Behind a joint's motor we need a bracket for the brake solenoid, two encoder read heads and a small bearing. Heights are from the motor's rear wall, angles from the side where the bus cable comes up, 43 out.

- A step Ø70.96, 1 high, centres the bracket; the seat round it is at −1. Room inside Ø106.6.
- Four M4 posts on Ø96 at 45°, 30 long, clamp it and hold a board at 33.
- A brake plate, Ø60, turns below 2.5. Solenoid: M10 × 1 nose 13 long, shoulder at 16, at radius 29 and 30°.
- Encoder ring Ø40, top at 11, read from above at 90°. A second ring at 22.6 is read from below at 270°. Heads are 4 × 7 and 4.4 tall, centred at radius 18, gap 0.6; their M2 screws are 16 apart, on a line 21 out.
- Flanged bearing 15 × 21 × 4 on the axis.
- Motor leads rise at 163°.

9,000 a year.

The heads settle the main height: 11 + 0.6 + 4.4 puts a shelf at 16, and 16 + 1.6 of head board + 4.4 + 0.6 reaches the second ring at 22.6. The same shelf suits the solenoid's shoulder and the bearing's flange.

So the part is an inverted cup with a brim, die cast in A380 at this volume. The brim is 4 thick, from −1 to 3, which brings the 30 mm posts to the board's 33. The cup's bore of 71 fits the centring step; its wall is about 2.7 and drafted on both sides. Casting alone holds neither the step's 0.04 of play nor the bearing's press fit, so both bores are machined afterwards.

The shelf is 4 thick. A boss runs from it down to 3, only 0.5 above the brake plate, so the solenoid's nose has thread over its full 13 and the pin is guided close to its work. A window of 5 × 9 lets the first head look down.

The brim is cut off flat at 38.3 for the bus cable and slotted 8 wide for the motor leads.

CAD program (build123d, mm):

```python
"""Large encoder carrier. The motor's rear wall is at z = 18, and the bus cable comes up toward +x."""

import math
from collections import namedtuple
from build123d import *

def two_sizes(**table):
    return [namedtuple("Size", table)(*column) for column in zip(*table.values())]


LARGE, SMALL = two_sizes(
    name=("Large", "Small"),
    r=(58.5, 39), neck=(57.5, 38), blend=(3, 2.5),  # barrel, side port, fillet between them
    front=(-64.5, -46.5), rim=(46.5, 31), top=(80, 62),  # housing's front, middle of its slanted rim, cap's top
    arch=(33, 19), crown=(5, 3), lid=(4, 2.2),  # height of the arched relief, cap's edge radius and top wall
    port=(68, 48.5), floor=(63, 41.5), window=(16, 12),  # side port's end, its floor, width of its wire window
    face=(-77.5, -61), flange_r=(55, 36), flange_t=(6.5, 8.5), slide_r=(56, 36.7),  # output flange, and the ring that slides over its screws
    bolt=(4, 3), bolts=(12, 10), bolt_r=(49.5, 31.5), bolt_length=(14, 14), eye=(8.6, 6.8), twist=(8, 10),  # keyhole coupling
    bolt_washer=((8, 0.8), (6, 0.5)), link_t=(6.5, 8), head_room=(7.5, 5),  # captive washers; flanges of the links, and the spanner's room behind them
    gear_r=(55, 35), spline_r=(42.5, 25), race_r=(45.5, 27), flex_r=(31.5, 18), hat_r=(40, 24),  # strain wave gear, sizes 25 and 14
    gear_out=(-70.5, -55.5), gear_ring=(-60, -43.5), gear_back=(-36.5, -33), cam=(10, 6),  # its faces and its cam's width
    gear_bolt_r=(51, 32), gear_bolts=(12, 8), gear_screw=(30, 16), bulkhead=(6.5, 5.5),
    out_r=(38.5, 22), out_pairs=(8, 4), out_spread=(22.5, 30), out_screw=(12, 8),  # screws from the flange into the gear
    disc_r=(18, 13), tube_d=(15, 10), bundle=(3.6, 2.4), grommet_hole=(8, 6),  # flange of the wire tube, the tube, the bore that grips its four wires
    hub_r=(11.5, 7), pilot_wall=(1.2, 2),  # that flange's hub; the output flange's wall round the gear
    tube_seal=((15, 24, 5), (10, 14, 3)), face_ring=(66, 37), hub_ring=(21, 12),  # lip seal in the cam; bores of the O-rings at the gear's face and on that hub
    carrier_r=(45, 27), carrier_t=(4, 3), seal=((25, 32, 4), (15, 21, 3)),
    bearing=((25, 37, 7), (15, 24, 5)), rear_bearing=(6.5, 3), shaft_bore=(19, 11), rotor_bore=(28, 17),
    tube_bearing=((15, 21, 4), (10, 15, 4)), bearing_flange=(22.5, 16.5),  # flanged bearing at the output encoder
    keyway=((5, 1.5), (3, 0.7)),  # width and depth of the brake's keyways
    stator_r=(42.5, 25), air_gap_r=(26, 15), stack=((-20, 5), (-18, 0)), winding=(6, 4),  # frameless motor
    deck=(18, 12), deck_t=(5, 4), pin_r=(29, 22), ring_r=(20, 13),  # motor's rear wall, brake pin, encoder rings
    cup_r=(35.5, 24.5), washer_r=(20, 12), tooth=((10, 4), (6, 3)),  # inside of the encoder carrier; slip clutch; brake plate's teeth at root and tip
    post_r=(48, 30.5), posts=((45, 135, 225, 315), (60, 180, 300)), lower_post=(30, 28), upper_post=(20, 12),
    board=(51, 42), board_r=(53, 34.3), grommet_r=(43, 27.5), motor_way=(163, 140), brake_way=(22, 40),
    rated=(140, 14), peak=(204, 36), speed=(220, 230),  # the gears' limits for mean and repeated peak torque, N m; degrees a second
    wave=((0.5, 4.1, 215), (0.25, 3.4, 80)),  # the bearings' wave spring: strip, free height, N as fitted
    disc=((0.8, 2, 1.2, 585), (0.4, 1, 0.6, 100)),  # the clutch's disc spring: sheet, free and fitted height, N as fitted
    circlip=((22.9, 1.2), (13.4, 1)),  # DIN 471 groove and ring
)
CLOSE_FIT = 0.01
CEILING = 12
SHELF = 16
PIN_WAY = 30
PIN_TIP = 3
PIN_BOSS_D = 14
SOLENOID_THREAD = 10
READER_SCREWS = 16
READER_WAYS = (90, 270)
PILOT = 1
LEAD_SLOT = 8
CLEAR = {2: 2.4, 2.5: 2.9, 3: 3.4, 4: 4.5, 6: 6.6, 8: 9}
UP, DOWN = (Align.CENTER, Align.CENTER, Align.MIN), (Align.CENTER, Align.CENTER, Align.MAX)


def polar(r, angle, z=0):
    return r * math.cos(math.radians(angle)), r * math.sin(math.radians(angle)), z


def ring_of(r, angles, z=0):
    return [Pos(*polar(r, angle, z)) for angle in angles]


def chamfered(corners):
    """(r, z) corners of a turned section; a third number chamfers that corner."""
    points = []
    for before, corner, after in zip(corners[-1:] + corners, corners, corners[1:] + corners[:1]):
        here = Vector(corner[:2])
        ends = [here + (Vector(other[:2]) - here).normalized() * corner[2] for other in (before, after)] if len(corner) > 2 else [here]
        points += [(end.X, end.Y) for end in ends]
    return points


def section(corners):
    with BuildSketch(Plane.XZ) as sketch:
        with BuildLine():
            Polyline(chamfered(corners), close=True)
        make_face()
    return sketch.sketch


def drill(places, d, depth):
    with Locations(*places):
        Cylinder(d / 2, depth, align=DOWN, mode=Mode.SUBTRACT)


def brim_r(s):
    return s.post_r + s.bolt + 1


def lead_slot(s, inner, outer):
    with BuildSketch() as sketch:
        SlotArc(Edge.make_line(polar(inner, s.motor_way), polar(outer, s.motor_way)), LEAD_SLOT)
    return sketch.sketch


def encoder_carrier_profile(s):
    seat, brim, inner = s.deck - PILOT, s.board - s.lower_post, s.cup_r
    bore, ceiling, shelf = (s.tube_bearing[1] - CLOSE_FIT) / 2, s.deck + CEILING, s.deck + SHELF  # the tube's bearing is pressed in until its flange lies on the shelf
    return [(inner, seat, 0.3), (brim_r(s), seat), (brim_r(s) - 0.2, brim), (inner + 2.2, brim, 0.5), (inner + 1.8, shelf, 0.8), (bore, shelf),
            (bore, ceiling), (inner - 0.9, ceiling), (inner - 0.4, s.deck + 1), (inner, s.deck + 1)]


def pin_place(s):
    return Rot(0, 0, PIN_WAY) * Pos(s.pin_r, 0, s.deck)


def pin_boss(s):
    """Holds the solenoid's nose right down to the brake plate. In the large size its outer cone stays within the cup's wall."""
    r, brim = PIN_BOSS_D / 2, s.board - s.lower_post - s.deck
    with BuildPart() as outside:
        with Locations(pin_place(s) * Pos(0, 0, brim)):
            Cone(r + 1, r + 0.5, SHELF - brim, align=UP)
        Cylinder(s.cup_r, s.board, align=UP, mode=Mode.SUBTRACT)
    with BuildPart() as boss:
        with BuildSketch(pin_place(s) * Pos(0, 0, CEILING)):
            SlotCenterPoint((r, 0), (0, 0), PIN_BOSS_D + 0.6)
        extrude(amount=PIN_TIP - CEILING, taper=2)
        Cylinder(s.cup_r + 1, s.board, align=UP, mode=Mode.INTERSECT)
        add(outside.part)
    return boss.part


def reader_places(s):
    """On the carrier's shelf, each over the edge of the rings; the first looks down through a window, the second up."""
    return [Rot(0, 0, angle) * Pos(s.ring_r - 2, 0, s.deck + SHELF) for angle in READER_WAYS]


def reader_screws(s):
    return [place * Pos(3, side * READER_SCREWS / 2) for place in reader_places(s) for side in (-1, 1)]


def reader_window(s):
    with BuildSketch() as sketch:
        with Locations(Rot(0, 0, READER_WAYS[0]) * Pos(s.ring_r - 2, 0)):
            RectangleRounded(5, 9, 1.6)
    return sketch.sketch


s = LARGE

brim = s.board - s.lower_post
with BuildPart() as carrier:
    revolve(section(encoder_carrier_profile(s)))
    add(pin_boss(s))
    with Locations((s.cup_r + 2.8, 0, s.deck)):  # way for the bus wires
        Box(s.r, 2 * s.r, 2 * SHELF, align=(Align.MIN, Align.CENTER, Align.CENTER), mode=Mode.SUBTRACT)
    extrude(Pos(0, 0, brim) * lead_slot(s, s.cup_r + 6.8, s.r), 5, dir=(0, 0, -1), mode=Mode.SUBTRACT)
    extrude(Pos(0, 0, s.deck + CEILING) * reader_window(s), SHELF - CEILING, mode=Mode.SUBTRACT)
    drill(ring_of(s.post_r, s.posts, brim), CLEAR[s.bolt], 5)
    drill([pin_place(s) * Pos(0, 0, SHELF)], SOLENOID_THREAD, SHELF + PILOT)
    drill(reader_screws(s), 2, SHELF - CEILING)

result = carrier.part
```
